Could you do the seat under the big pillow blocks of the tilt drive? They carry an 80 mm shaft whose cranks swing the glass up and down, with up to 45 kN along the block's foot, in either direction.

Datum is the block's middle. Its foot is 292 long, 78 wide and 30 thick, with 23 mm holes 116 to each side. Beneath lies a 100 mm square tube with a 5 mm wall, running the same way as the foot; the flat of its top is 80 wide. Two stops, each 20 long, will be welded onto your seat hard against the ends of the foot, to keep the pull off the bolts. Quantity is 240 a year.

The tube's 5 mm wall is too thin to thread for bolts of this size, so the seat has to hold the whole thread itself. I use 25 mm flat bar in S235, sawn to length and welded to the tube.

Two M20 holes go through it, 232 apart. A 50 mm bolt passes the 30 mm foot and engages 20 mm, one diameter, and its tip stops 5 mm above the tube. The tube needs no holes.

The bar is 80 wide, the same as the tube's flat, and carries the 78 mm foot fully. Its length comes from the stops: 292 + 2 x 20 = 332, so 340 leaves 4 mm at each end for their weld. The 45 kN then passes from foot to stop to bar, and on into the tube through the bar's long welds.

The part in CadQuery (millimetres):

```python
"""Crank pad. The origin is the bar's own middle, 12.5 below the underside of the block's foot and centred under the block; x runs along the foot."""

import cadquery as cq

UCP216 = (80, 89, 292, 78, 30, 232, 23, 56, 100, 33, 49, 12)

result = (
    cq.Workplane("XY")
    .box(340, 80, 25)
    .pushPoints([(s * UCP216[5] / 2, 0) for s in (-1, 1)])  # UCP216 foot
    .circle(20 / 2)
    .cutThruAll()
)
```
